The rear wheels of our robot truck do not steer. A link with ball ends holds each one straight, and both links need a fixed anchor on the axle housing: your part.

Datum is the midpoint between two round seats on the housing, 11 mm across and 50 mm apart sideways. Each has a 3.4 mm hole through it from below, and 2.9 mm thread-forming screws reach up to 11 mm above the seat. The links' inner balls sit 38 mm toward the axle from the seats' line, 30 mm either side of centre and 15 mm up. Each ball's M3 stud points up; its shoulder is at 21.5 mm, with 10.5 mm of thread for your part and a 4 mm nut.

On the centre line, 23 mm up, a drive shaft turns, with a coupling 16 mm in diameter. A tray hangs 29.5 mm above the seats; it ends 20 mm from their line toward the axle, short of the studs, which rise to 32 mm. A wheel that catches a kerb puts 94 N sideways into one link. Two a year.

The anchor points lie 38 mm from the seats and higher than them, so the part is two posts with an arm each, tied by a crossbar. That shape prints in one piece of PA12; at two a year I would not machine or mould it.

The posts are 12 mm in diameter and 26.5 mm high, which leaves 3 mm under the tray. Each has a 2.3 mm pilot hole, 12 mm deep, for the screw from below. The crossbar, 8 x 12 mm, stays low, well under the turning shaft, and keeps the posts from twisting.

The arms are 5 mm thick and start at the studs' shoulder height. With the 4 mm nut that uses 9 of the 10.5 mm of thread. A sideways 94 N bends an arm most beside its post: 94 x 32 / 104 = 29 MPa, where PA12 bears about 45. A 4 mm triangular rib under each arm stiffens it against up-and-down loads.

The part in CadQuery (millimetres):

```python
"""Toe bracket: anchors the two links that hold the rear wheels straight.

The origin is on the floor under the middle of the axle, with z up; +x runs from the seats toward the axle.
The midpoint between the two seats is at (-68.25, 0, 37).
"""

import math
import cadquery as cq

WHEELBASE = 336.5
AXLE_X = WHEELBASE / 2
SCREW_PILOT = 2.3
STEER_T = 5
STUD_RISE = 6.5
CRANK_X = -100
CRANK_Y = 25
CRANK_ARM = 38
CRANK_SPLAY = 5
POST_SEAT = 37
TIE_Z = 52
TIE_IN = (-AXLE_X - CRANK_X + CRANK_ARM, CRANK_Y + CRANK_SPLAY, TIE_Z)
POST_AT = -AXLE_X - CRANK_X
SIDES = (1, -1)


def on(x, y, radius, angle):
    """The point at an angle on a circle round (x, y)."""
    return (x + radius * math.cos(angle), y + radius * math.sin(angle))


low = TIE_Z + STUD_RISE

post = (
    cq.Workplane("XY", origin=(POST_AT, CRANK_Y, POST_SEAT))
    .circle(12 / 2)
    .extrude(low + STEER_T - POST_SEAT)
)

# The arm tapers from the post to a round end at the tie; its sides are tangent to both circles.
root, tip = (POST_AT, CRANK_Y, 5.8), (TIE_IN[0], TIE_IN[1], 4.5)
aim = math.atan2(CRANK_SPLAY, CRANK_ARM)
spread = math.acos((root[2] - tip[2]) / math.hypot(CRANK_ARM, CRANK_SPLAY))
arm = (
    cq.Workplane("XY", origin=(0, 0, low))
    .moveTo(*on(*root, aim - spread))
    .lineTo(*on(*tip, aim - spread))
    .threePointArc(on(*tip, aim), on(*tip, aim + spread))
    .lineTo(*on(*root, aim + spread))
    .close()
    .extrude(STEER_T)
)

web = (
    cq.Workplane("XZ", origin=(0, CRANK_Y, 0))
    .polyline([(POST_AT, POST_SEAT + 4), (TIE_IN[0] - 10, low + 1), (POST_AT, low + 1)])
    .close()
    .extrude(-4)
)

side = post.union(arm).union(web)

tie_holes = (
    cq.Workplane("XY", origin=(0, 0, low))
    .pushPoints([(TIE_IN[0], s * TIE_IN[1]) for s in SIDES])
    .circle(3.2 / 2)
    .extrude(STEER_T)
)
pilots = (
    cq.Workplane("XY", origin=(0, 0, POST_SEAT))
    .pushPoints([(POST_AT, s * CRANK_Y) for s in SIDES])
    .circle(SCREW_PILOT / 2)
    .extrude(12)
)

bracket = (
    cq.Workplane("XY", origin=(POST_AT, 0, POST_SEAT))
    .box(8, 2 * CRANK_Y, 12, centered=(True, True, False))
    .union(side)
    .union(side.mirror("XZ"))
    .cut(tie_holes)
    .cut(pilots)
)

result = bracket
```
